- We need 900 springs a year for a small friction drive. Each pushes up a steel bar, which presses a friction pad against a slide.
- Datum: the edge and top face of the ledge that supports the spring.
- Ledge: runs 9.5 mm back from its edge. Two M2 screws come up through it on the centreline, 2.4 and 7.4 mm back, into a clamping block whose height is cut to suit the spring.
- Bar: 14 to 15.1 mm forward of the edge, its flat underside 0.2 mm above the ledge face. It needs 40 to 46 N upward.
- From 16.1 mm forward is a vibrating head that the spring must not touch.
- Room: 4.4 mm to each side of the centreline; in front of the ledge, the floor is 0.8 mm below its face.
- The bend is set at assembly and then hardly changes.
- Clean room air, 10 to 40 °C.

A flat leaf suits the low space: clamped on the ledge, it is bent down by the bar and needs no forming. It is laser-cut from 301 spring strip and tumbled.

- **Thickness, 0.8 mm.** The bar sits 0.2 mm above the ledge, so the leaf is bent by its own thickness less 0.2 mm, here 0.6 mm. With I = 8.4 × 0.8³ / 12 = 0.358 mm⁴, the force is 3 × 185,000 × 0.358 × 0.6 / 14³ = 43 N. A 0.7 mm leaf would give only 24 N. Even 0.03 mm matters: 0.77 mm gives 37 N and 0.83 mm gives 51 N, both outside the need. The strip must therefore measure 0.79 to 0.81 mm, which gives 41 to 46 N; check it before cutting.
- **Stress.** 6 × 43 × 14 / (8.4 × 0.8²) = 670 MPa at the ledge's edge, which hard-rolled strip carries elastically.
- **Width, 8.4 mm.** This uses the room and leaves 0.2 mm at each side.
- **Length, 24 mm.** The tip ends 14.7 mm forward, under the bar and 1.4 mm short of the head. Bent, it stays about 0.15 mm above the floor.
- **Holes.** Both are 2.4 mm and lie behind the ledge's edge, out of the bending length.

The part in OpenSCAD (millimetres):

```openscad
// Drive spring. Drawn flat, 0.6 into the bar: 43 N there at 670 MPa.
// The ledge's top face is z = 0 and its edge x = 18; forward is towards -x, and the centreline is y = 0.

$fn = 96;

CLEAR_2 = 2.4;  // clearance hole for M2
FLEX_END = 27.3;
FLEX_W = 8.4;
FLEX_R = 1;
SPRING_X = 3.3;
SPRING_T = 0.8;  // the bar bends it down by 0.6
ROOT_HOLES = [[20.4, 0], [25.4, 0]];
eps = 0.01;

module drive_outline(start) {
    translate([start, -FLEX_W / 2])
        offset(r = FLEX_R) offset(delta = -FLEX_R)
            square([FLEX_END - start, FLEX_W]);
}

difference() {
    linear_extrude(SPRING_T) drive_outline(SPRING_X);
    for (p = ROOT_HOLES)
        translate([p[0], p[1], -eps])
            cylinder(d = CLEAR_2, h = SPRING_T + 2 * eps);
}
```
